One panel behind the robot's chest windows carries loudspeakers in front and electronics behind. Its front face lies 96 mm ahead of the body's axis. Heights are from the floor, x from the centreline.

- Two posts, 20 mm square, centred at 233 mm radius and 66 degrees each side of the front, one face outward; M4 threads in their forward sides at 500, 660 and 820.
- Loudspeakers: x ±133.5, height 786, opening 93, screws on an 81.5 square.
- Speaker hoods, 726 to 882 high: screws at x ±66.5, heights 776 and 832.
- Lamp posts, M4: x ±54, heights 682 and 838.
- Control board: 4.2 mm stand-offs at x ±90, heights 567 and 657, and x 0, heights 567 and 641.
- Cable bar, M4: x ±92, height 678.
- Amplifier, 477 to 533 high: screws at x ±56, height 505.
- Lamp lead: 16 mm grommet, x 0, height 672.

The skin's inside radius is 243.5 mm. The load is about 1.5 kg, with jolts. Some rain gets in, and the front is visible. Twelve yearly.

Everything here bolts to one plane, so a single sheet can be both speaker baffle and electronics tray. I use 2 mm 5052-H32, laser-cut.

The posts stand turned to the round body, so their forward sides lie at 24 degrees to the panel. A flat sheet would touch them only on an edge. Each side is therefore folded forward by 24 degrees and lies flat on its post, held by three M4 screws. The two folds also stiffen the upright edges. The flaps end at about 241 mm radius, inside the skin.

The panel runs from 465 to 884 mm. That covers the amplifier at the bottom and backs the speaker hoods to their full height at the top.

Loudspeakers, hoods and amplifier take tapping screws in 3.2 mm holes, so they need no nuts. Lamp posts and cable bar get 4.5 mm clearance holes. A black powder coat hides the panel behind the windows and protects it from the rain.

The model, in FreeCAD:

```python
"""Chest panel. Speaker baffle in front, electronics tray behind; about the body's axis."""

import math
import FreeCAD as App
import Part
from FreeCAD import Vector

CLEAR = {2: 2.4, 3: 3.4, 4: 4.5, 5: 5.5, 6: 6.6, 8: 9, 10: 11}  # clearance holes
SHEET_PILOT = 3.2  # for 4.2 tapping screws
PANEL_T = 2
GROMMET_HOLE = 16
EAR = 6  # from a unit's body to its screws
POST, POST_FACE_R, POST_AZ = 20, 243, (66, -66, 114, -114)  # the skin lies on the four posts only, and may be 2 out of round between them
POST_R = POST_FACE_R - POST / 2
SIDE_Z = 729
CHEST_Y, CHEST_Z, CHEST_TOP, CHEST_REACH, CHEST_SCREWS_Z = -94, 465, 884, 241, (500, 660, 820)
SPEAKER_X, SPEAKER_Z, SPEAKER_CUT, SPEAKER_HOLES = 133.5, 786, 93, 81.5
HOOD_H = 156
HOOD_SCREW_X = 66.5
HOOD_SCREW_DZ = 28
HOOD_Z = SIDE_Z - 3 + HOOD_H / 2  # its floor lies at the sill, and drains down the inside of the skin
HEART_Z = 760
HEART_POSTS = (108, 156)
CONTROL_Z = 612
CONTROL_POSTS = (180, 90)
AMPLIFIER, AMPLIFIER_Z = (100, 56, 28), 505
TIE_BAR_Z = 678
TIE_BAR_X = 92


def sin(angle):
    return math.sin(math.radians(angle))


def cos(angle):
    return math.cos(math.radians(angle))


def round_body(r, azimuth):
    return r * sin(azimuth), -r * cos(azimuth)


def grid(dx, dy):
    return [(i * dx / 2, j * dy / 2) for i in (-1, 1) for j in (-1, 1)]


def ears(unit, at=(0, 0)):
    return [(at[0] + i * (unit[0] / 2 + EAR), at[1]) for i in (-1, 1)]


def radial(azimuth, z, r):
    """On the body: z points outward, y up."""
    across = Vector(cos(azimuth), sin(azimuth), 0)
    outward = Vector(*round_body(1, azimuth), 0)
    return App.Placement(Vector(*round_body(r, azimuth), z), App.Rotation(across, Vector(0, 0, 1), outward, "ZXY"))


CHEST_BEND_X = (-POST / 2 - CHEST_Y * sin(POST_AZ[0])) / cos(POST_AZ[0])  # where the panel turns onto the posts


def rounded(corners):
    """Face within a polygon, given as (point, corner radius)."""
    arcs = []
    for k, (p, r) in enumerate(corners):
        if not r:
            arcs.append((p, None, p))
            continue
        a = (corners[k - 1][0] - p).normalize()
        b = (corners[(k + 1) % len(corners)][0] - p).normalize()
        half = a.getAngle(b) / 2
        reach = r / math.tan(half)
        middle = p + (a + b).normalize() * (r / math.sin(half) - r)
        arcs.append((p + a * reach, middle, p + b * reach))
    edges = []
    for k, (start, middle, end) in enumerate(arcs):
        edges.append(Part.LineSegment(arcs[k - 1][2], start).toShape())
        if middle is not None:
            edges.append(Part.Arc(start, middle, end).toShape())
    return Part.Face(Part.Wire(edges))


def strip(points, thickness, radius):
    """Section of bent sheet: points run along one face, the metal lies to their left, radius is the inside of each bend."""
    path = [Vector(x, y, 0) for x, y in points]
    ways = [(b - a).normalize() for a, b in zip(path, path[1:])]
    lefts = [Vector(-w.y, w.x, 0) for w in ways]
    other = [p + (a + b) * (thickness / (1 + a.dot(b))) for p, a, b in zip(path, lefts[:1] + lefts, lefts + lefts[-1:])]
    path_r, other_r = [0] * len(path), [0] * len(path)
    for k in range(1, len(path) - 1):
        inner, outer = (other_r, path_r) if ways[k - 1].cross(ways[k]).z > 0 else (path_r, other_r)
        inner[k], outer[k] = radius, radius + thickness
    return rounded(list(zip(path, path_r)) + list(zip(other, other_r))[::-1])


SPEAKER_SCREWS = [(s * SPEAKER_X + x, SPEAKER_Z + z) for s in (1, -1) for x, z in grid(SPEAKER_HOLES, SPEAKER_HOLES)]
HOOD_SCREWS = [(s * HOOD_SCREW_X, HOOD_Z + k * HOOD_SCREW_DZ) for s in (1, -1) for k in (1, -1)]
CHEST_SCREWS = [radial(s * POST_AZ[0], z, POST_R)
                * App.Placement(Vector(0, 0, 0), App.Rotation(Vector(0, 1, 0), -s * 90))
                * App.Placement(Vector(0, 0, POST / 2 + PANEL_T), App.Rotation())
                for s in (1, -1) for z in CHEST_SCREWS_Z]
CHEST_TIP = radial(POST_AZ[0], 0, CHEST_REACH).multVec(Vector(-POST / 2, 0, 0))
CHEST_WIRE_HOLE, STANDOFF_D = (0, 672), 4.2
TIE_BAR_POSTS = [(s * TIE_BAR_X, TIE_BAR_Z) for s in (1, -1)]
CONTROL_HOLES = grid(*CONTROL_POSTS) + [(0, CONTROL_POSTS[1] / 2 - 16), (0, -CONTROL_POSTS[1] / 2)]

section = strip([(CHEST_TIP.x, CHEST_TIP.y), (CHEST_BEND_X, CHEST_Y), (-CHEST_BEND_X, CHEST_Y), (-CHEST_TIP.x, CHEST_TIP.y)], PANEL_T, PANEL_T)
panel = section.translated(Vector(0, 0, CHEST_Z)).extrude(Vector(0, 0, CHEST_TOP - CHEST_Z))

holes = []
for places, d in (([(s * SPEAKER_X, SPEAKER_Z) for s in (1, -1)], SPEAKER_CUT), ([CHEST_WIRE_HOLE], GROMMET_HOLE),
                  (SPEAKER_SCREWS + HOOD_SCREWS + ears(AMPLIFIER, (0, AMPLIFIER_Z)), SHEET_PILOT),
                  ([(x, HEART_Z + z) for x, z in grid(*HEART_POSTS)] + TIE_BAR_POSTS, CLEAR[4]), ([(x, CONTROL_Z + z) for x, z in CONTROL_HOLES], STANDOFF_D)):
    for x, z in places:
        holes.append(Part.makeCylinder(d / 2, PANEL_T, Vector(x, CHEST_Y, z), Vector(0, -1, 0)))
for place in CHEST_SCREWS:
    holes.append(Part.makeCylinder(CLEAR[4] / 2, PANEL_T, Vector(0, 0, -PANEL_T)).transformed(place.toMatrix()))

result = panel.cut(holes)
Part.show(result)
```
